- Job: carries one load circuit of a plug-in relay from its socket to a fixed contact. 2,000,000 a year, four per relay.
- Heights are from the socket face.
- Socket: takes a flat pin 0.5 x 2.2 mm, reaching 5 to 6 mm below the face. Some users solder 0.8 mm wire to the pin instead.
- Base: a slot 0.5 x 2.38 mm through a plastic floor, from 1.8 to 5.5 mm high. The terminal enters from above.
- Fixed contact: a rivet with a 1.5 mm shank and 2.8 mm head, centred 9.04 mm high, on the pin's centreline.
- Room: the cover's wall is 2.8 mm to one side of the centreline; the armature and its film begin 13.6 mm high.
- Load: 5 A at 250 V AC; about 6 N along the pin, either way, in plugging and unplugging.
- The contact's position must be adjustable after fitting.

The socket wants a 0.5 mm pin, so the whole terminal is one flat strip of that thickness: brass C260, cut in a progressive die and silver plated. Beside its solder slot of 0.9 x 2.8 mm the pin keeps 1.3 x 0.5 = 0.65 mm², or 7.7 A/mm² at 5 A.

In the base, a 2.4 mm tang grips the 2.38 mm slot. Above the floor the strip widens to 2.8 mm, and these shoulders take the pull of unplugging: 6 N on 2 x 0.2 x 0.5 mm² is 30 MPa on the plastic. After fitting, a lug 1.6 mm wide is raised 0.3 mm under the floor and takes the push of plugging in.

The top is a paddle 4.0 mm wide, which leaves at least 0.6 mm round the contact's head. Its hole is 1.6 mm for the 1.5 mm shank. The 2.8 mm neck between floor and paddle is where the terminal is bent to set the contact.

CAD program (CadQuery, mm):

```python
"""Contact terminal. x is the height above the socket face."""

from math import asin, degrees
import cadquery as cq

PIN_T = 0.5
PIN_W = 2.2
NC_Y = 9.35
LONG_PIN = 5.6
EYE_L, EYE_W, EYE_FROM_TIP = 2.8, 0.9, 2.4  # solder slot in each pin
TANG_W = 2.4
STAKE_L, STAKE_W, STAKE_H = 0.4, 1.6, 0.3
PADDLE_X, PADDLE_END = 7.0, 11.6
TAG_W, PADDLE_W = 2.8, 4.0
FLANGE_X = 1.8
BASE_TOP = 5.5
HINGE_X, HINGE_Y = 27.9, 4.5
SWING = 3.0  # degrees that the armature stands open at rest
BLADE_Y = 2.3
BLADE_ROOT = -8.0
CONTACT_ARM = 19.0
CONTACT_SHANK = 1.5
FIXED_H = 0.95
MOVING_H = 1.05
HOLE_PLAY = 0.1  # rivets in their holes
ARMATURE = cq.Location((HINGE_X, HINGE_Y, 0), (0, 0, 1), -SWING)
REST_Y = NC_Y - PIN_T / 2 - FIXED_H - MOVING_H / 2  # middle of the moving contact, against NC
BLADE_SPAN = CONTACT_ARM + BLADE_ROOT
ROOT = (ARMATURE * cq.Location((BLADE_ROOT, BLADE_Y, 0))).toTuple()[0]
BLADE_FLEX = SWING - degrees(asin((REST_Y - ROOT[1]) / BLADE_SPAN))  # NC bends the blade back so far
BLADE_END = cq.Location((BLADE_ROOT, BLADE_Y, 0), (0, 0, 1), BLADE_FLEX) * cq.Location((-BLADE_SPAN, 0, 0))
CONTACT_X = (ARMATURE * BLADE_END).toTuple()[0][0]


def both_sides(half):
    """Corners (x, y, radius) of an outline that is symmetric about x, from those above it."""
    return [(x, -y, *r) for x, y, *r in half] + half[::-1]


def make_terminal():
    """Pin, tang and shoulder, then a contact paddle."""
    corners = both_sides([
        (-LONG_PIN, PIN_W / 2, 0.7),
        (FLANGE_X, PIN_W / 2),
        (FLANGE_X + 0.5, TANG_W / 2),
        (BASE_TOP, TANG_W / 2),
        (BASE_TOP, TAG_W / 2),
        (PADDLE_X - 0.5, TAG_W / 2, 0.3),
        (PADDLE_X, PADDLE_W / 2, 0.3),
        (PADDLE_END, PADDLE_W / 2, 0.4),
    ])
    terminal = cq.Workplane("XY").polyline([c[:2] for c in corners]).close().extrude(PIN_T / 2, both=True)
    for x, y, *r in corners:
        if r:
            terminal = terminal.edges("|Z").edges(cq.selectors.NearestToPointSelector((x, y, 0))).fillet(r[0])

    holes = (
        cq.Workplane("XY")
        .moveTo(EYE_FROM_TIP - LONG_PIN, 0)
        .slot2D(EYE_L, EYE_W)
        .moveTo(CONTACT_X, 0)
        .circle((CONTACT_SHANK + HOLE_PLAY) / 2)
        .extrude(PIN_T, both=True)
    )
    bevel = (
        cq.Workplane("XZ")
        .polyline([(-LONG_PIN, PIN_T / 2 - 0.12), (0.7 - LONG_PIN, PIN_T / 2), (-LONG_PIN, PIN_T / 2)])
        .close()
        .extrude(PIN_W, both=True)
    )
    # lug raised against the base after fitting
    stake = (
        cq.Workplane("XY", origin=(FLANGE_X - STAKE_L / 2, 0, PIN_T / 2))
        .rect(STAKE_L, STAKE_W)
        .extrude(STAKE_H)
    )
    return terminal.cut(holes).cut(bevel).cut(bevel.mirror("XY")).union(stake)


result = make_terminal()
```
